- Carries one guide rail of a robot's lift on a welded mast of two steel posts, 140 mm apart.
- Post: tube 50 wide, 30 deep, 5 wall, 1,355 high. Datum: its foot and front face.
- Rail: 20 wide, 958 long, on the post's centre line. It starts 397 above the foot, and its seat lies 10 in front of the post. M5 screws, the first 12 from the rail's end, then every 60.
- The post's wall has 8 mm holes behind the screws.
- A cross plate that stops the lift is welded on, 12 in front of the post, from 340 to 360 above the foot.
- The mast is welded into the robot's frame at its feet, and by a bar on the outer side of each post, from 504 to 525 above the foot.
- Each guide block pulls or pushes with up to 0.5 kN, and 0.2 kN sideways.
- Both rails must lie in one plane and parallel once the mast is welded.
- Indoors, dust and splashes.
- 400 a year.

A 5 mm tube wall is too thin for a milled rail seat and bends when it is welded. The pad puts solid metal there: flat bar in S235, 30 × 12, sawn to the post's 1,355 mm and welded on.

The seat is cut only after the last weld, on both posts in one setting, so weld distortion is machined away. That includes the welds that hold the mast in the robot's frame: if they came after the cut, the bars beside the seats could pull them out of line again. So the whole frame goes on a horizontal boring mill, 0.76 m square and 1.59 m high, and the spindle reaches in from the front, over 386 mm of deck. Above the bars the mast stands free for 830 mm, and 100 N at its top would bend it by over 0.2 mm; so for the cut, props are set against the backs of the posts, without pushing them. The frame's designer is asked to plan the work in that order, and to have nothing welded to the frame after the cut. The cut is 2 mm deep and leaves 10 mm under the rail, two diameters of M5 thread. Along one edge a 5 mm strip stays standing as a 2 mm shoulder. The rail is pushed against it, which sets it straight and takes side load in that direction.

The cut begins 377 above the foot, 20 before the rail, with an 8 mm corner radius for the cutter; the rail's square end stays clear of that radius. Below it the bar keeps its full thickness and meets the cross plate. Sixteen M5 threads go right through, and the tap runs out into the post's holes.

The part in CadQuery (millimetres):

```python
"""Rail pad. Welded on a post; both pads get their seat and its shoulder in one setting, once the mast is welded into the robot's frame.

z counts from the floor under the robot: the post's foot lies at z = 303, its front face at y = -14 and its centre line at x = 0; +y points to the front.
"""

import cadquery as cq

DECK_Z = 303
FINGER_GAP = 28  # between the mast's top and the lift's moving stage at its lowest; ISO 13854 asks 25 for a finger
MAST_Y = (-44, -4)
RAIL_PAD_W, RAIL_PAD_T, RAIL_SHOULDER, RAIL_SEAT_Z, RAIL_SEAT_R = 30, 12, 2, 680, 8
RAIL_W = 20
RAIL_PITCH = 60
RAIL_END = 12
RAIL_Z = 700
STAGE_Z = (690, 1686)
MAST_TOP = STAGE_Z[1] - FINGER_GAP
MAST_RAIL_L = MAST_TOP - RAIL_Z


def rail_holes(length):
    """Along a rail that stands on the origin and looks toward +y."""
    return [(0, z) for z in range(RAIL_END, length - 5, RAIL_PITCH)]


PAD_FACE = MAST_Y[1] + RAIL_SHOULDER

half, shoulder = RAIL_PAD_W / 2, -RAIL_W / 2

seat = (
    cq.Workplane("XZ", origin=(shoulder, PAD_FACE, RAIL_SEAT_Z))
    .rect(half - shoulder, MAST_TOP - RAIL_SEAT_Z, centered=False)
    .extrude(RAIL_SHOULDER)
    .edges("<X and <Z")
    .fillet(RAIL_SEAT_R)
)

holes = (
    cq.Workplane("XZ", origin=(0, MAST_Y[1], RAIL_Z))
    .pushPoints(rail_holes(MAST_RAIL_L))
    .circle(5 / 2)
    .extrude(RAIL_PAD_T - RAIL_SHOULDER)
)

pad = (
    cq.Workplane("XY", origin=(0, PAD_FACE - RAIL_PAD_T, DECK_Z))
    .box(RAIL_PAD_W, RAIL_PAD_T, MAST_TOP - DECK_Z, centered=(True, False, False))
    .cut(seat)
    .cut(holes)
)

result = pad
```
